To notice walls, a toy robot sends infrared light forward from its belly and looks for the echo, and this part holds the emitter and receiver apart so that light can't leak straight across. Both stand on a board, screwed to two 4.6 mm bosses of the belly wall 24 mm apart, whose front face is the datum: 5 mm bodies with axes 7.2 mm apart, 5.8 mm base flanges from 4 to 5 mm ahead, and tips 12.6 mm ahead. The belly wall has a 15.6 × 9.8 mm window with its inner seat 5.7 mm ahead of the board; trim above and below leaves 10 mm of height and stands about 14 mm ahead, and 100,000 blocks a year must survive poking fingers indoors.

Light must not cross between the two tubes, so one solid black ABS block surrounds both. The wall between them is 1.9 mm thick along the bodies, and still 1.15 mm where the bores widen to 6.05 mm for the base flanges.

The block goes in from inside. It is 15.4 × 9.6 mm, with 0.1 mm of play all round in the window. A flange 1.2 mm thick and 1.4 mm wide meets the seat, so a finger's pull can't draw it out. Behind the flange the block runs back to the board, which traps it and also closes the tubes at the rear. It needs no screw or cement of its own.

The front is crowned and reaches 13.9 mm, level with the trim. The tips therefore lie 1.1 mm inside, clear of knocks. A shallow 6.3 mm rim marks each eye. A child's fingertip of 4.3 mm radius dips 4.3 − √(4.3² − 3.15²) = 1.4 mm into it and can touch a tip, but the two 0.5 mm square leads behind take even a 50 N push at 100 N/mm², below their yield. The mould's core carries both tubes.

CAD program (CadQuery, mm):

```python
"""Sensor block. x runs across the belly and z up; forward is -y, and the board's front face, the datum, lies at y = -20.5."""

import cadquery as cq

RIB = 1.2
BOSS_DRAFT = 0.6
SENSOR_HALF, SENSOR_Z, SENSOR_Y = 7.7, (87.8, 97.4), -34.4
SENSOR_SEAT_Y = -26.2
SENSOR_EYE_X, SENSOR_EYE_D, SENSOR_FLANGE = 3.6, 5.3, 1.4
SENSOR_RIM_D, SENSOR_RIM_Y = 6.3, -33.4
BOARD_Y = -20.5  # the front face of the board that carries emitter and receiver

FORWARD, BACK = -1, 1


def across(at, way):
    """The workplane square to y at that coordinate, centred on the sensor and facing forward or back."""
    return cq.Workplane(cq.Plane((0, at, sum(SENSOR_Z) / 2), (1, 0, 0), (0, way, 0)))


def sensor_outline(grow=0.0):
    width = 2 * (SENSOR_HALF + grow)
    height = SENSOR_Z[1] - SENSOR_Z[0] + 2 * grow
    return cq.Sketch().rect(width, height).vertices().fillet(1.2 + grow)


def sensor_eyes(start, end, d, lean=0):
    """The pair of eye holes, d across at their start."""
    way = BACK if end > start else FORWARD
    spots = [(SENSOR_EYE_X, 0), (-SENSOR_EYE_X, 0)]
    return across(start, way).pushPoints(spots).circle(d / 2).extrude(abs(end - start), taper=lean)


front = cq.Workplane("XY", origin=(0, SENSOR_Y + 35, 80)).circle(35).extrude(20)
nose = (
    across(SENSOR_SEAT_Y, FORWARD)
    .placeSketch(sensor_outline())
    .extrude(SENSOR_SEAT_Y - (SENSOR_Y - 1), taper=BOSS_DRAFT)
    .intersect(front)
)
flange = across(SENSOR_SEAT_Y, BACK).placeSketch(sensor_outline(SENSOR_FLANGE)).extrude(RIB)
back = (
    across(SENSOR_SEAT_Y + RIB, BACK)
    .placeSketch(sensor_outline(0.2))
    .extrude(BOARD_Y - (SENSOR_SEAT_Y + RIB), taper=BOSS_DRAFT)
)

result = (
    nose.union(flange)
    .union(back)
    .cut(sensor_eyes(BOARD_Y, SENSOR_SEAT_Y, 6.05, BOSS_DRAFT))
    .cut(sensor_eyes(SENSOR_SEAT_Y, SENSOR_Y - 1, SENSOR_EYE_D, BOSS_DRAFT))
    .cut(sensor_eyes(SENSOR_RIM_Y, SENSOR_Y - 1, SENSOR_RIM_D))
)
```
